The coil of a balance hangs in an open-topped magnet cup. This part closes the cup, so that less stray field reaches steel samples on the pan above. Heights are from the cup's rim, and x is a direction across it.

- The rim is 42 mm outside and 32.4 mm inside. It has two M2.5 threads, 4.5 mm deep, 18.6 mm from the axis, at 120° either side of +x.
- The coil's hub, 7 mm in diameter, rises through on the axis and must move freely by 0.12 mm up and down.
- The coil's wires come up on the +x side, 14.6 mm from the axis.
- A lever up to 8 mm wide crosses above, at right angles to x, its underside 3 mm up. It swings by the same 0.12 mm.
- Fitted when coil and lever already hang in place, so it comes in sideways, from the -x side.
- Dry indoor air. 3,000 a year.

To lead stray field back into the cup, the lid must be of soft magnetic steel. Low-carbon DC01 sheet does that, and 8 µm of nickel keeps it from rusting.

It cannot be a closed disc, because the coil's hub is already in the way when it is fitted. A slot 10 mm wide runs from the centre to the edge, so the lid slides in from the side. It leaves 1.5 mm round the hub, and the wires come out through the same slot. Some field will leak there; how much is to be tested with a steel sample.

The sheet is 1.5 mm thick, which leaves 1.5 mm under the lever against a movement of 0.12 mm. The disc is 45 mm across and covers the rim everywhere but at the slot.

Two 2.9 mm holes take the M2.5 screws on the side away from the slot, where the heads are clear of the lever. A flat outline like this is laser-cut, with no tool to pay for.

The part in build123d (millimetres):

```python
"""Yoke lid."""

from math import cos, radians, sin, tan
from build123d import *

YOKE_D = 42
SHIELD_T = 1.5
YOKE_LID_SCREWS = [(18.6 * cos(radians(a)), 18.6 * sin(radians(a))) for a in (120, 240)]
ON_END = (Align.CENTER, Align.CENTER, Align.MIN)
CUT = Mode.SUBTRACT


def pins(places, d, z0, z1, draft=0.0, mode=Mode.ADD, plane=Plane.XY):
    """Round bosses or holes that narrow by their draft from z0 to z1."""
    tip, start = d / 2 - abs(z1 - z0) * tan(radians(draft)), plane.offset(z0)
    turn = (0, 0, 0) if z1 > z0 else (180, 0, 0)
    with Locations(*[start * Pos(x, y) for x, y in places]):
        if draft:
            Cone(d / 2, tip, abs(z1 - z0), rotation=turn, align=ON_END, mode=mode)
        else:
            Cylinder(d / 2, abs(z1 - z0), rotation=turn, align=ON_END, mode=mode)


with BuildPart() as lid:
    with BuildSketch():
        Circle(YOKE_D / 2 + 1.5)
        SlotArc(Edge.make_line((0, 0), (YOKE_D, 0)), 10, mode=CUT)  # slides in round the coil's hub and leads
    extrude(amount=SHIELD_T)
    pins(YOKE_LID_SCREWS, 2.9, 0, SHIELD_T, mode=CUT)

result = lid.part
```
